- Carries two pedals on a chest expander, through the hollow grip of its handle.
- Datum: the axle's middle.
- The handle's bore is 16.4 mm at its narrowest, and so are the pedals' bores. Each pedal is centred at 107.5 mm.
- A plastic cap screws onto each end: M16 x 1.5, threaded 11.5 mm deep, then a plain 14.5 mm hole to a floor 14 mm from the mouth. When the cap is tight, its mouth must stand at 160 mm, so that the pedals stay free.
- Each foot pushes across with 110 N, and with twice that as proof; a foot may also push a cap outward with 200 N.
- Low mass matters.
- Dry rooms; 50,000 a year.

To leave the pedals free, the caps must tighten against the axle and not against the pedals. The axle's ends therefore reach the caps' floors, which makes it 348 mm long.

It is 16 mm mild steel tube, a stock size that runs in all the bores with 0.4 mm of play and takes the M16 thread directly. The thread sets the wall: 2 mm leaves about 1 mm under its root. Bending is then easy, with 220 N x 107.5 mm / 275 mm³ = 86 MPa at proof load.

The caps' threads stop short of their floors, so each end has a plain pilot, 14 mm thick and 4.5 mm long, that reaches through to the floor. A 1 mm chamfer behind it starts the thread. The tube is sawn, turned and threaded on a lathe, then zinc-plated.

CAD program (FreeCAD, mm):

```python
"""Axle."""

import FreeCAD as App
import Part
from FreeCAD import Vector

SKIN = 3
PLAY = 0.3
TUBE_D = 16
AXLE_WALL = 2
AXLE_PITCH = 1.5
PILOT_D, PILOT_L = 14, 3 * AXLE_PITCH  # the caps tighten against this plain pilot
HANDLE_W = 110
HUB_L = 98
END_PLAY = 0.5
STRAP_R = HUB_L / 2
STRAP_T = 1.5
LUG_T = 1.2
KEY_X = STRAP_R + STRAP_T + PLAY + LUG_T
CAP_L = 17
CAP_DEPTH = CAP_L - SKIN
PEDAL_X = HANDLE_W / 2 + END_PLAY + KEY_X
CAP_X = PEDAL_X + KEY_X + END_PLAY
AXLE_L = 2 * (CAP_X + CAP_DEPTH)

# At each end a plain pilot, and a chamfer that starts the thread
end_x = AXLE_L / 2
shoulder_x = end_x - PILOT_L
bore_r = TUBE_D / 2 - AXLE_WALL
chamfer = (TUBE_D - PILOT_D) / 2

profile = Part.makePolygon(
    [
        Vector(-end_x, bore_r, 0),
        Vector(-end_x, PILOT_D / 2, 0),
        Vector(-shoulder_x, PILOT_D / 2, 0),
        Vector(-shoulder_x + chamfer, TUBE_D / 2, 0),
        Vector(shoulder_x - chamfer, TUBE_D / 2, 0),
        Vector(shoulder_x, PILOT_D / 2, 0),
        Vector(end_x, PILOT_D / 2, 0),
        Vector(end_x, bore_r, 0),
        Vector(-end_x, bore_r, 0),
    ]
)
axle = Part.Face(profile).revolve(Vector(0, 0, 0), Vector(1, 0, 0), 360)

result = axle
Part.show(result)
```
